- Two fingers draw a hot-plug server supply from its bay with this part: 150 N straight forward at the grip's middle.
- Datum: middle of the pivot axis; x right, y back toward the panel, z up; mm.
- Two fixed steel ears: outer faces at x ±21.7, reaching inward 1.6 with their screw seats, z ±4.6, forward to y -4.
- Thread-forming shoulder screws, 2.5 thread, enter from both sides. Shoulders end 2.2 inside the ears' outer faces, tips 7.5.
- A curved washer on each, 7 across, 0.6 high as fitted, must press to hold the handle where it is put.
- Front panel at y 5. Rubber heads 8 across stand 1.2 off it at x ±16, z 17 and -15.
- Swings up and down about 94°, to rest on those heads.
- Room forward: y -24.5.
- Warm exhaust air; 50,000 a year.

I mould it in PA6-GF30, which takes the screws' threads directly and costs no finishing. The grip's front lies at y -24.5, leaving 22.8 to the rubber heads and 30.4 between the arms, enough for two fingers.

The grip is 5.5 deep and 4.7 high. At 150 N over 36.9 between arm centres, the moment is 1384 N·mm, or about 60 MPa at the cored section. The conditioned material bears roughly 100. Pockets 2.9 deep, all from above, leave walls of about 1.5 to 2 in the grip and arms, and the mould opens simply. The feet are less even: they stay up to 4.6 thick round the screws, where they cool last and may sink or hold voids, and the slot in each leaves only 0.4 at its inner rim, which may not fill. The first mouldings must be cut open there.

The feet rise to 9.2 high and are rounded about the pivot, so they clear the panel as the handle folds. Each is relieved 1.9 for the ear, with a further 0.3 pocket that centres the washer. Side cores form that pocket and the 2.1 pilot hole, and a boss gives the screw its full length.

The model, in FreeCAD:

```python
"""Handle. About its pivot, pointing to -y."""

import math

import FreeCAD as App
import Part
from FreeCAD import Vector

T = 0.8  # sheet, and its inside bend radius
GAP = 0.25
FAN_X = 21.7
HANDLE_W, HANDLE_REACH, HANDLE_H, ARM, GRIP = 2 * FAN_X, 29.5, 4.7, 6.5, 5.5
PIVOT = 5
FOOT_L = 12
EAR_H = 9.2
PIVOT_PILOT = 2.1
WAVE_FITTED = 0.6
PIVOT_THREAD = 2.5
PIVOT_L = 7.5
WAVE_D, WAVE_POCKET = 7, 0.3  # each lies in a pocket of the handle
SHOULDER = 2 * T + WAVE_FITTED

ORIGIN, X, Z = Vector(0, 0, 0), Vector(1, 0, 0), Vector(0, 0, 1)


def closed(points):
    """A closed wire through the points."""
    return Part.makePolygon(points + points[:1])


def patch(x0, x1, y0, y1, z=0):
    """A rectangle at height z."""
    return closed([Vector(x0, y0, z), Vector(x1, y0, z), Vector(x1, y1, z), Vector(x0, y1, z)])


def upright_edges(prism):
    return [e for e in prism.Edges if e.BoundBox.ZLength > 1]


def handle_pockets():
    x, nose, foot = HANDLE_W / 2, PIVOT - HANDLE_REACH, PIVOT - FOOT_L
    h = HANDLE_H / 2
    corner = [(x - 10, nose + 1.5), (x - 3.2, nose + 1.5), (x - 1.5, nose + 3.2), (x - 1.5, nose + GRIP),
              (x - 5, nose + GRIP), (x - 6.5, nose + GRIP - 1.5), (x - 10, nose + GRIP - 1.5)]
    outlines = [
        closed([Vector(px, py, h) for px, py in corner]),
        patch(x - ARM + 1.5, x - 1.5, nose + GRIP + 1.5, foot - 1.2, h),
        patch(0.7, x - 11.4, nose + 1.9, nose + GRIP - 1.9, h),
        patch(x - 4.3, x - 3.1, foot + 1.3, -2.6, PIVOT),
    ]
    pockets = []
    for outline in outlines:
        pocket = Part.Face(outline).extrude(Vector(0, 0, -2.9))
        pockets.append(pocket.makeFillet(0.5, upright_edges(pocket)))
    return Part.makeCompound(pockets)


def pivot_core():
    """The washer's pocket, and the pilot for the thread-forming pivot screw."""
    r, rim = PIVOT_PILOT / 2, WAVE_D / 2 + 0.1
    x = HANDLE_W / 2
    pilot = Part.makeCylinder(r, PIVOT_L + 0.2 - SHOULDER, Vector(x - PIVOT_L - 0.2, 0, 0), X)
    pocket = Part.makeCone(rim, rim + 0.5, 20 + SHOULDER, Vector(x - SHOULDER, 0, 0), X)
    return pilot.fuse(pocket)


x, nose, foot, h, r = HANDLE_W / 2, PIVOT - HANDLE_REACH, PIVOT - FOOT_L, HANDLE_H / 2, EAR_H / 2
outline = [(0, nose), (x - 2.5, nose), (x, nose + 2.5), (x, PIVOT), (x - ARM, PIVOT),
           (x - ARM, nose + GRIP + 1.5), (x - ARM - 1.5, nose + GRIP), (0, nose + GRIP)]
handle = Part.Face(closed([Vector(px, py, -h) for px, py in outline])).extrude(Vector(0, 0, 2 * h))
handle = handle.makeFillet(
    0.5, [e for e in upright_edges(handle) if e.CenterOfMass.x > 1 and e.CenterOfMass.y < 0]
)

for way in (1, -1):  # the foot rises to the panel
    base = patch(x - ARM, x, foot, PIVOT, way * h)
    top = patch(x - 4.2, x - GAP, foot + 0.2, PIVOT, way * PIVOT)
    handle = handle.fuse(Part.makeLoft([base, top], True))

# round about the pivot, and tapered, so that it clears the panel as it folds
ear = Part.makeCylinder(r, x, ORIGIN, X).rotated(ORIGIN, X, 90)
ear = ear.fuse(
    Part.Face(
        closed([Vector(0, 0, -r), Vector(0, 0, r), Vector(0, foot, r - 0.4), Vector(0, foot, 0.4 - r)])
    ).extrude(Vector(x, 0, 0))
)
handle = handle.cut(Part.makeBox(x, FOOT_L, 2 * PIVOT, Vector(0, foot, -PIVOT)).cut(ear))

# boss for the screw's full length
handle = handle.fuse(Part.makeCylinder(PIVOT_THREAD + 0.1, 2, Vector(x - PIVOT_L, 0, 0), X))

# room for the ear and its dimple
x0, y0, reach = x - SHOULDER + WAVE_POCKET, -PIVOT - 0.7, PIVOT + 1
flare = reach * math.tan(math.radians(0.5))
corner = Vector(x0, y0, 0)  # rounded, from a point at mid-height
upper = Part.makeCone(0, flare, reach, corner, Z, 90).rotated(corner, Z, 180)
lower = upper.rotated(corner, Vector(1, 1, 0), 180)
for way, cone in ((1, upper), (-1, lower)):
    end = way * reach
    across = Part.Face(
        closed([corner, Vector(x0 - flare, y0, end), Vector(x + 1, y0, end), Vector(x + 1, y0, 0)])
    ).extrude(Vector(0, reach - y0, 0))
    along = Part.Face(
        closed([corner, Vector(x0, y0 - flare, end), Vector(x0, reach, end), Vector(x0, reach, 0)])
    ).extrude(Vector(x + 1 - x0, 0, 0))
    handle = handle.cut(across.fuse(along).fuse(cone))

handle = handle.cut(pivot_core()).cut(handle_pockets())
result = handle.fuse(handle.mirror(ORIGIN, X)).removeSplitter()
Part.show(result)
```
